A robot arm stands on a pedestal. This is the upright between its two plates.

- Below: a 15 mm foot plate, whose top is the datum. Above: a round head, 300 mm in diameter and 20 mm thick, with its underside 730 mm higher. Both are mild steel. The head is centred on the upright's axis; the foot plate's centre lies 35 mm to one side. Two 8 mm holes in the foot plate are to drain the upright: one 135 mm from its axis on that side, one 65 mm from it on the other.
- Eight M12 screws come through the head on a 170 mm circle; their ends must stay free.
- The arm puts up to 1600 N m of bending and 1600 N m of twist on the head, and about 1.3 kN of weight.
- Under that bending, a point 1.9 m from the axis may move by 0.5 mm at most through the upright's own flexing.
- A plastic ring round the top leaves a free circle of 314 mm.
- Indoors, hosed down at times.
- Quantity: 400 a year.

Flexing decides, not strength. A 273 x 6 mm tube has a second moment of area of 4.49 x 10⁷ mm⁴. The head tilts by 1.6 x 10⁶ x 730 / (210,000 x 4.49 x 10⁷) = 0.00012 rad, which moves a point 1.9 m away by 0.24 mm. The stress is only 5 MPa. A 168 x 6 mm tube would be strong enough too, but it is over four times softer and would move by about 1 mm.

The diameter also suits the neighbours. The 261 mm bore clears the screws on their 170 mm circle, and the 300 mm head overhangs by 13.5 mm all round, room for an outside fillet weld. The tube stays well inside the 314 mm circle.

One drain hole does not suit it. The hole 135 mm from the axis reaches from 131 to 139 mm, so it lies under the tube's wall, which spans 130.5 to 136.5 mm, and breaks into the outside weld at the foot. It would not drain the tube either, since it opens nowhere into the bore. The foot plate's designer is asked to move this hole, before the plate is cut, from 135 mm inward to 100 mm from the upright's axis, which is 65 mm from the plate's own centre. There its edge lies 26.5 mm inside the tube's wall; the tube stays as it is.

S235 welds without preheating. The piece is sawn square to 730 mm with no other machining, and painted after welding.

The part in CadQuery (millimetres):

```python
"""Pedestal column."""

import cadquery as cq

MOUNT_HEIGHT = 800  # floor to the base's mounting face
PLATE_ADAPTER, PLATE_TOP = 15, 20
FOOT_SIZE = (680, 560, 15)
COLUMN_D, COLUMN_WALL, COLUMN_HEAD = 273, 6, 20
Z_TOP_PLATE = MOUNT_HEIGHT - PLATE_ADAPTER - PLATE_TOP
COLUMN_LENGTH = Z_TOP_PLATE - COLUMN_HEAD - FOOT_SIZE[2]

result = (
    cq.Workplane("XY")
    .circle(COLUMN_D / 2)
    .circle(COLUMN_D / 2 - COLUMN_WALL)
    .extrude(COLUMN_LENGTH)
)
```
